A cable chain runs beside a gantry's moving bridge. Its fixed end and a small cable tray need a support that reaches out from the bridge's flat top.

Take x outward from the bridge's side edge, y along the bridge, and heights from its top:
- The bridge has three M5 threads at x = -23, y = -40, 0 and 40.
- The chain's end has an upright face at x = 246. Its two M5 screws come from the bridge side at y = -35 and -7, 66 below the top.
- The tray's upright lip lies in the same plane, with M4 threads at y = ±35, 134 below.
- Another chain passes 15 above the bridge's top.

Chain end, tray and cables weigh about 2 kg, and the bridge accelerates sideways at up to 14 m/s². The chain accepts 10 mm of sag. 15 a year.

One bend does the job: a flat leg over the bridge's top and an upright leg down the plane that chain and tray share. I cut it by laser from 4 mm 5052, which bends without cracking, and make it 110 wide to cover all three bridge screws.

With the screw heads it stands about 7 high, so the chain above clears it by 8.

Taking all 2 kg at the far end, the moment at the bridge's edge is 4.8 N m, and 4,800 / 293 mm³ = 16 MPa. Sideways acceleration adds some 10. Sag sets the thickness: 3 mm sheet would sag about 6 mm at rest, and peak acceleration would add about 5. Together that is 11, and the chain accepts only 10. Sag falls with the cube of the thickness, so 4 mm brings it down to 11 × (3/4)³ = 4.6 without a rib. Peak acceleration's share of that, about 2, is to be tested.

The chain's screws come from the inside, so two 6.4 holes take M5 clinch nuts on the outer face. The tray has its own threads and needs only 4.5 clearance holes. The upright leg's holes are drilled after bending, so the bend's error doesn't shift them.

The model, in CadQuery:

```python
"""Tray hanger, drawn upside down. x and y run as in the brief, but z points down.
The long leg's upper face is z = 0, 4 above the bridge's top. The other leg bends toward +z from x = 0, which lies 242 out from the bridge's edge."""

import cadquery as cq

CLEARANCE = {2.5: 2.9, 3: 3.4, 4: 4.5, 5: 5.5, 6: 6.6, 8: 9}
CLINCH_NUTS = {2.5: (4.2, 6.3, 1.5), 3: (4.2, 6.3, 1.5), 4: (5.4, 7.9, 2), 5: (6.4, 8.7, 2)}  # for threads in sheet: hole, body and height


def spaced(count, pitch):
    """Even places about zero."""
    return [(k - (count - 1) / 2) * pitch for k in range(count)]


PAD_Z = 2045
RAIL_SEAT = 28
STAGE_BOLT_Y = 72
BLOCK_HIGH = 28
CARRIAGE_Z = RAIL_SEAT + BLOCK_HIGH
CARRIAGE_THICK = 19
CARRIAGE_TOP = CARRIAGE_Z + CARRIAGE_THICK
BRIDGE_X = 65
BRIDGE_Z = PAD_Z - CARRIAGE_TOP
CHAIN_HIGH = 30
CHAIN_TAB_HOLES = (8, 36)
LINK_BASE = 7
Y_CHAIN = dict(at=(-151, 437, 1897), radius=103, fixed=440, moving=280, wide=80, pitch=40, offset=7, link="fixed")
HANGER_THICK, HANGER_Y, HANGER_LONG, HANGER_END = 4, 920, 110, 8
TRAY = (184, 140)
TRAY_Z = 1812
PANEL_LIP_HOLE = 27

LEG_SIDE = {"fixed": 1, "moving": -1}


def chain_holes(chain, leg):
    """The two screw holes in the end tab of a chain's leg, on its outer face, in the chain's coordinates."""
    face = chain["radius"] + CHAIN_HIGH / 2 + (LINK_BASE if leg == chain["link"] else 0)
    return [(chain[leg] + x, LEG_SIDE[leg] * face, chain["offset"]) for x in CHAIN_TAB_HOLES]


def seen_from(frame, points):
    """Points of a frame, in the coordinates in which the frame itself is given."""
    return [(frame * cq.Location(cq.Vector(*p))).toTuple()[0] for p in points]


Y_CHAIN_FRAME = cq.Location(cq.Plane(origin=Y_CHAIN["at"], xDir=(0, 1, 0), normal=(0, 0, 1)))
Y_FIXED = seen_from(Y_CHAIN_FRAME, chain_holes(Y_CHAIN, "fixed"))
HANGER_BOLTS = [(BRIDGE_X - STAGE_BOLT_Y, HANGER_Y + y, BRIDGE_Z) for y in spaced(3, 40)]
TRAY_X = Y_FIXED[0][0] + TRAY[0] / 2
TRAY_BOLTS = [(-TRAY[0] / 2, y, PANEL_LIP_HOLE - 3) for y in spaced(2, 70)]
HANGER_BEND = (Y_FIXED[0][0] + HANGER_THICK, HANGER_Y, BRIDGE_Z + HANGER_THICK)
HANGER_LEGS = (HANGER_END - HANGER_BEND[0], BRIDGE_Z - HANGER_THICK - TRAY_Z - 6)
HANGER_FRAME = cq.Location(cq.Plane(origin=HANGER_BEND, xDir=(-1, 0, 0), normal=(0, 0, -1)))

tray_bolts = seen_from(cq.Location(cq.Vector(TRAY_X, HANGER_Y, TRAY_Z)), TRAY_BOLTS)


def long_leg_holes(points, d):
    places = [(x, y) for x, y, z in seen_from(HANGER_FRAME.inverse, points)]
    return cq.Workplane("XY").pushPoints(places).circle(d / 2).extrude(HANGER_THICK)


def bent_leg_holes(points, d):
    places = [(y, z) for x, y, z in seen_from(HANGER_FRAME.inverse, points)]
    return cq.Workplane("YZ", origin=(HANGER_THICK, 0, 0)).pushPoints(places).circle(d / 2).extrude(HANGER_THICK)


first, second = HANGER_LEGS
inside, outside = HANGER_THICK, 2 * HANGER_THICK  # bend radii

hanger = (
    cq.Workplane("XZ")
    .moveTo(-first, 0)
    .lineTo(0, 0)
    .radiusArc((outside, outside), -outside)
    .lineTo(outside, outside + second)
    .lineTo(inside, outside + second)
    .lineTo(inside, outside)
    .radiusArc((0, HANGER_THICK), inside)
    .lineTo(-first, HANGER_THICK)
    .close()
    .extrude(HANGER_LONG / 2, both=True)
    .cut(long_leg_holes(HANGER_BOLTS, CLEARANCE[5]))
    .cut(bent_leg_holes(Y_FIXED, CLINCH_NUTS[5][0]))
    .cut(bent_leg_holes(tray_bolts, CLEARANCE[4]))
)

result = hanger
```
